A laser scanner behind the nose cover of our ceiling vehicle watches for obstacles. It needs a support on the front leg.

Measure x forward from the leg's outer face, y from the scanner's middle and z from its underside.

The scanner weighs 160 g, is 50 mm square and 70 mm high, and stands with its middle at x 130. Its base has M3 threads, 7 mm deep, at ±20 mm both ways. Its weight may tilt it by 0.2° at most, or the beam leaves its height at a distance.

The leg offers an upright strip 60 mm wide (y ±30) between two windows, with M4 threads at y ±18, z 25. A cable mount occupies the strip from z 48 up. The cover's inside is at x 165.

The vehicle brakes at about 2 m/s², so weight governs. Air is ISO class 5. One per vehicle, 300 a year.

Stiffness decides here, not strength. The scanner's 1.6 N acts 127 mm out from the upright. On a plate 60 × 3 mm that gives 1.57 × 127² / (2 × 70,000 × 135) = 0.0013 rad, or 0.08° of tilt. A 2 mm plate would tilt 3.4 times as much, 0.26°, and miss the 0.2° asked.

So it is an angle of 3 mm 5052 sheet, laser cut and bent once. The inside radius of 4 mm is larger than the thickness, which this alloy bends without cracking.

The width of 60 mm is that of the leg's strip. The upright ends at z 36, 12 mm under the cable mount, and takes two M4 screws at z 25. The shelf ends 26 mm beyond the scanner's middle, which leaves 9 mm to the cover.

Four 3.4 mm holes let the scanner be screwed on from below, where the shelf is open.

CAD program (build123d, mm):

```python
"""Scanner shelf. The origin is under the scanner's middle; x runs backward, to the leg's outer face at x = 130."""

import math
from build123d import *

def grid(xs, ys):
    return [(x, y) for x in xs for y in ys]


def both(half, middle=0):
    return (middle - half, middle + half)


def about(centres, pattern):
    return [(cx + x, cy + y) for cx, cy in centres for x, y in pattern]


CLEAR = {2.5: 2.9, 3: 3.4, 4: 4.5, 5: 5.5, 6: 6.6}
LEG_X = 228
LEG_T = 10
SCANNER_X, SCANNER_Y, SCANNER_Z, SCANNER_SHELF_T, SCANNER_SCREWS = -368, 15, 120, 3, grid(both(20), both(20))
SCANNER_SHELF_SCREWS = grid(both(18, SCANNER_Y), [SCANNER_Z + 25])
UP = (0, 0, 1)
FAR = (0, 1, 0)
RIGHT = (1, 0, 0)
CENTRE = [(0, 0)]
CUT = Mode.SUBTRACT


def outline(points):
    """A sketch through corners (x, y) or (x, y, radius)."""
    with BuildSketch() as sketch:
        Polygon(*[p[:2] for p in points], align=None)
        for x, y, *radius in points:
            if radius:
                fillet(sketch.vertices().sort_by_distance((x, y, 0))[0], radius[0])
    return sketch.sketch


def inset(points, by, closed=True):
    """The line through the corners, moved to its left; radii follow."""
    spots, moved = [Vector(*p[:2]) for p in points], []
    for k, (here, (_, _, *radius)) in enumerate(zip(spots, points)):
        come, go = (here - spots[k - 1]).normalized(), (spots[(k + 1) % len(spots)] - here).normalized()
        if not closed:
            come, go = go if k == 0 else come, come if k == len(spots) - 1 else go
        corner = here + Vector(UP).cross(come + go) * (by / (1 + come.dot(go)))
        moved.append((corner.X, corner.Y, *[r - by * math.copysign(1, come.cross(go).Z) for r in radius]))
    return moved


def bent(points, thickness):
    """The section of a sheet that lies to the left of the line."""
    return points + inset(points, thickness, closed=False)[::-1]


def push(sketch, span, axis="Z", mode=Mode.ADD):
    """Extrudes a sketch over a span. Its coordinates are y, z along X; x, z along Y; x, y along Z."""
    start, end = sorted(span)
    plane, way = {"X": (Plane.YZ.offset(start), RIGHT), "Y": (Plane.XZ.offset(-start), FAR), "Z": (Plane.XY.offset(start), UP)}[axis]
    extrude(plane * sketch, end - start, dir=way, mode=mode)


def prism(points, span, axis="Z", mode=Mode.ADD):
    push(outline(points), span, axis, mode)


def rod(diameter, span, at=CENTRE, axis="Z", mode=Mode.ADD):
    with BuildSketch() as sketch:
        with Locations(*at):
            Circle(diameter / 2)
    push(sketch.sketch, span, axis, mode)


def holes(diameter, span, at=CENTRE, axis="Z"):
    rod(diameter, span, at, axis, CUT)


wall = -LEG_X - LEG_T - SCANNER_X
with BuildPart() as part:
    prism(bent([(-26, -SCANNER_SHELF_T), (wall, -SCANNER_SHELF_T, 2 * SCANNER_SHELF_T + 1), (wall, 36)], SCANNER_SHELF_T), both(30), "Y")
    holes(CLEAR[3], (-SCANNER_SHELF_T, 0), SCANNER_SCREWS)
    holes(CLEAR[4], both(SCANNER_SHELF_T, wall), about([(-SCANNER_Y, -SCANNER_Z)], SCANNER_SHELF_SCREWS), "X")

result = part.part
```
